Top of the spinning bell of a drone motor. Heights are in mm above the motor's mounting face, on its axis.
- Shaft: 2.01 across, with a collar 2.4 across from 15.1 to 15.6, and 1.5 across above that, where it enters the propeller. The collar must not stand above the propeller's seat.
- The upper bearing's washer ends at 13.0 and runs against this part. The bearing's inner ring turns with the shaft; its outer ring and its tube, 6.6 across, stand still. All end at 12.7.
- Steel magnet ring: bore 16.5, outside 18.3, top edge at 13.2. It must be carried true.
- Twelve magnets in that ring, 3.1 wide, tops at 10.2, need even spacing.
- Stator below: 14 across up to 9.7; its coils reach 10.9 within 13 across, and need cooling air.
- Propeller seat: a flat at 15.6. Snap-on propellers drive by two opposite 1.5 pins, 1.8 long, at radius 2.5. Screwed ones use two M2 screws at the same radius, crosswise.
- 42,000 rpm, 0.02 N m, 3.2 N of lift.
- 40,000 a year.

At 42,000 rpm the ring and the shaft must share one axis, so the cap is turned from aluminium 7075-T6 bar and then milled. Aluminium also keeps the magnets' flux in the steel ring.

A spigot of 16.54 mm presses into the ring's 16.5 mm bore, and the 2 mm bore presses on the shaft. The collar sinks into a recess 2.5 mm across and 0.5 mm deep. It leaves the seat flat and stops the cap from lifting off when a screwed propeller pulls on it.

The skirt ends at the magnets' tops. Twelve ribs, 0.6 mm deep, reach down between the magnets and leave 3.2 mm for each, so they need no spacing jig.

The two pins enter plain 1.6 mm holes and carry 0.02 / (2 x 0.0025) = 4 N each; the torque does not pass through the shaft. Two M2 threads lie crosswise. They are open below, 0.3 mm above the bearing's fixed outer ring and its tube, so a propeller's screws may reach at most 2.6 mm below the seat; longer ones can jam the motor in flight. Three wide and three small windows between the spokes let air through to the coils.

The part in CadQuery (millimetres):

```python
"""Bell cap."""

from math import cos, radians, sin
import cadquery as cq

SIDES = (1, -1)
M2 = 2
M2_CORE = 1.6
TUBE_TOP = 12.7
POLES = 12
MAGNET_W = 3.1
BELL_D = 18.3
SEAM_Z = 13.2
RIM_Z = 14.3
CROWN_Z = 15.6
RIM_R, RIM_BORE, CROWN_D = 0.8, 15.4, 8.6
RING_BORE, SKIRT_BORE, SKIRT_Z, RIB_H = 16.5, 15.1, 10.2, 0.6  # the ring's wall of 0.9 carries the magnets' flux at under 1.7 T
RIB_GAP = MAGNET_W + 0.1
PROP_PCD, DOG_HOLE_D = 5, M2_CORE  # T-mount: two M2 at 5 mm round a 1.5 shaft; the propeller's dogs enter two plain holes between them
VENT_IN, VENT_OUT, VENT_R = 4.5, 7.5, 0.8
WIDE_VENT, SMALL_VENT = (36, 22), (6, 19)  # half angles of the windows, at the rim and further in
WASHER_T = 0.3
SHAFT_D = 2
COLLAR_H = 0.5
COLLAR_SINK = 2.5
BELL_FLOOR = TUBE_TOP + WASHER_T
PRESS = 0.04


def polar(r, angle):
    return r * cos(radians(angle)), r * sin(radians(angle))


SPIGOT_D = RING_BORE + PRESS
BELL_TOP = [(CROWN_D / 2, CROWN_Z), (RIM_BORE / 2, RIM_Z), (BELL_D / 2, RIM_Z)]
PROP_SCREWS, DOGS = [(0, s * PROP_PCD / 2) for s in SIDES], [(s * PROP_PCD / 2, 0) for s in SIDES]


def bell_vents():
    """Three wide and three small windows between the spokes."""
    middle = (VENT_IN + VENT_OUT) / 2 + 0.3
    vents = []
    for k in range(3):
        for turn, half, corners in ((120 * k, WIDE_VENT[0], [(VENT_IN + 0.3, WIDE_VENT[1]), (VENT_IN + 0.3, -WIDE_VENT[1])]),
                                    (120 * k + 60, SMALL_VENT[0], [(middle, SMALL_VENT[1]), (VENT_IN - 0.4, 0), (middle, -SMALL_VENT[1])])):
            rim = [polar(VENT_OUT, turn + a) for a in (-half, 0, half)]
            vents.append(
                cq.Workplane("XY")
                .moveTo(*rim[0])
                .threePointArc(rim[1], rim[2])
                .polyline([polar(r, turn + a) for r, a in corners], includeCurrent=True)
                .close()
                .extrude(CROWN_Z)
                .edges("|Z")
                .fillet(VENT_R)
            )
    return vents


rib_z, bore = SKIRT_Z - RIB_H, SHAFT_D / 2
under = [(BELL_D / 2, SEAM_Z), (SPIGOT_D / 2, SEAM_Z), (SPIGOT_D / 2, rib_z + 0.4), (SPIGOT_D / 2 - 0.2, rib_z), (SKIRT_BORE / 2, rib_z),
         (SKIRT_BORE / 2, BELL_FLOOR), (bore, BELL_FLOOR), (bore, CROWN_Z - COLLAR_H), (COLLAR_SINK / 2, CROWN_Z - COLLAR_H), (COLLAR_SINK / 2, CROWN_Z)]
cap = (
    cq.Workplane("XZ")
    .polyline(BELL_TOP + under)
    .close()
    .revolve(360, (0, 0, 0), (0, 1, 0))
    .edges("%CIRCLE")
    .edges(cq.selectors.RadiusNthSelector(-1))
    .edges(">Z")
    .fillet(RIM_R)
)
for vent in bell_vents():
    cap = cap.cut(vent)

# the ribs that are left space the magnets
gaps = (
    cq.Workplane("XY", origin=(0, 0, rib_z))
    .polarArray(SKIRT_BORE / 2, 0, 360, POLES)
    .rect(2, RIB_GAP)
    .extrude(RIB_H)
)
crown = cq.Workplane("XY", origin=(0, 0, CROWN_Z))
cap = (
    cap.cut(gaps)
    .copyWorkplane(crown)
    .pushPoints(PROP_SCREWS)
    .hole(M2)
    .copyWorkplane(crown)
    .pushPoints(DOGS)
    .hole(DOG_HOLE_D)
)

result = cap
```
